Under a toy's cargo hatch slides an acetal bolt, and this part must carry it from below, guide it and hold it at either end of its 2.5 mm travel. With the bolt shut, take the rear end of its body and its underside as datum. The body is 8 mm wide, 2.8 mm thick and 15.6 mm long; the hatch guides its top. Two springy prongs trail behind it. Their outward beaks have 30° flanks, measure 4.1 mm across both tips, stand 7.2 mm behind the body, and may each be bent in by 0.3 mm. Two bosses for 2 mm tapping screws end 1.7 mm below the datum, at ±8.6 mm and 2.5 mm ahead of it. Fingers push with a few newtons, and 50,000 are wanted yearly.

A channel open at the top and front does all three jobs in one moulding that pulls straight out of the tool. It is ABS, stiff enough to stay put while the prongs flex, and a good partner for acetal.

The channel is 8.4 mm wide, 0.2 mm of play on each side of the bolt, with its floor 0.1 mm under it. It runs 2.8 mm past the shut bolt's body, so the full travel fits with 0.3 mm to spare. Behind that it narrows to 4.4 mm for the prongs.

Each wall there has one ridge that leaves 3.5 mm between the crests, so each beak must bend in by 0.3 mm to pass. The beaks rest in front of the ridges when shut and behind them when drawn, 2.5 mm apart, so one pair of ridges holds both positions. The flanks are 30° to match the beaks.

Two ears, 1.2 mm thick, lie flat on the bosses with 2.3 mm screw holes.

CAD program (CadQuery, mm):

```python
"""Bolt cover. A channel under the hatch, in which the bolt slides; a ridge on each wall of its tail holds the bolt at both ends.

z points up and y to the rear, with x = 0 on the bolt's middle. The shut bolt's body ends at y = 15, and its underside is at z = 88.6.
"""

import math
import cadquery as cq

CORE_DRAFT = 0.6  # degrees, on the channel's walls, inside and out
SMALL = 2.0
CLEAR = {SMALL: 2.3}
BOLT_HALF, BOLT_Y, BOLT_Z, BOLT_TRAVEL = 4.0, (-0.6, 15.0), (88.6, 91.4), 2.5
CATCH_SCREW, CATCH_Z, CATCH_BACK = (8.6, 12.5), 85.7, 26.0
DETENT_X, DETENT_Y, DETENT_HIGH, DETENT_BEND, DETENT_RAMP = (0.6, 1.5), 22.2, 0.55, 0.3, 30.0


def lean(height, degrees):
    return abs(height) * math.tan(math.radians(degrees))


def pocket(half, y0, y1, low, high):
    """A rectangular pocket that widens upwards by the draft."""
    grow = 2 * lean(high - low, CORE_DRAFT)
    return (
        cq.Workplane("XY", origin=(0, (y0 + y1) / 2, low))
        .rect(2 * half, y1 - y0)
        .workplane(offset=high - low)
        .rect(2 * half + grow, y1 - y0 + grow)
        .loft(ruled=True)
    )


half, low, high = BOLT_HALF + 0.2, BOLT_Z[0] - 0.1, BOLT_Z[1] + 0.4
tip, shoulder = DETENT_X[1] + DETENT_HIGH, BOLT_Y[1] + BOLT_TRAVEL + 0.3
wide, narrow, middle = half + 1.3, 3.5, 10.0

# The outside: a wide front with a sloping back, and a narrow tail
front = (
    cq.Sketch()
    .polygon([
        (-wide, 3.2),
        (wide, 3.2),
        (wide, BOLT_Y[1] + 4),
        (0, BOLT_Y[1] + 4 + wide),
        (-wide, BOLT_Y[1] + 4),
        (-wide, 3.2),
    ])
    .vertices("<Y")
    .fillet(0.5)
)
tail = (
    cq.Sketch()
    .polygon([
        (-narrow, middle),
        (narrow, middle),
        (narrow, CATCH_BACK + 1.3),
        (-narrow, CATCH_BACK + 1.3),
        (-narrow, middle),
    ])
    .vertices(">Y")
    .fillet(0.5)
)
base = cq.Workplane("XY", origin=(0, 0, CATCH_Z))
cover = base.placeSketch(front).extrude(high - CATCH_Z, taper=CORE_DRAFT)
cover = cover.union(base.placeSketch(tail).extrude(high - CATCH_Z, taper=CORE_DRAFT))

# The ears, with their screw holes
ears = (
    cq.Workplane("XY", origin=(0, CATCH_SCREW[1], CATCH_Z))
    .box(2 * (CATCH_SCREW[0] + 2.8), 5.6, 1.2, centered=(True, True, False))
    .edges("|Z")
    .fillet(2.6)
    .faces(">Z")
    .workplane(centerOption="CenterOfMass")
    .pushPoints([(CATCH_SCREW[0], 0), (-CATCH_SCREW[0], 0)])
    .hole(CLEAR[SMALL])
)
cover = cover.union(ears)

# The channel
cover = cover.cut(pocket(half, 1, shoulder, low, high + 1))
cover = cover.cut(pocket(tip + 0.15, middle, CATCH_BACK, low, high + 1))

# The ridges, rooted in the tail's walls
flank = [(tip + rise, 0.03 - rise / lean(1, DETENT_RAMP)) for rise in (0.95, -DETENT_BEND)]
ridge = (
    cq.Workplane("XY", origin=(0, 0, low))
    .polyline(
        [(x, DETENT_Y + y) for x, y in flank]
        + [(x, DETENT_Y + BOLT_TRAVEL - y) for x, y in flank[::-1]]
    )
    .close()
    .extrude(high - low, taper=CORE_DRAFT)
)
cover = cover.union(ridge).union(ridge.mirror("YZ"))

result = cover
```
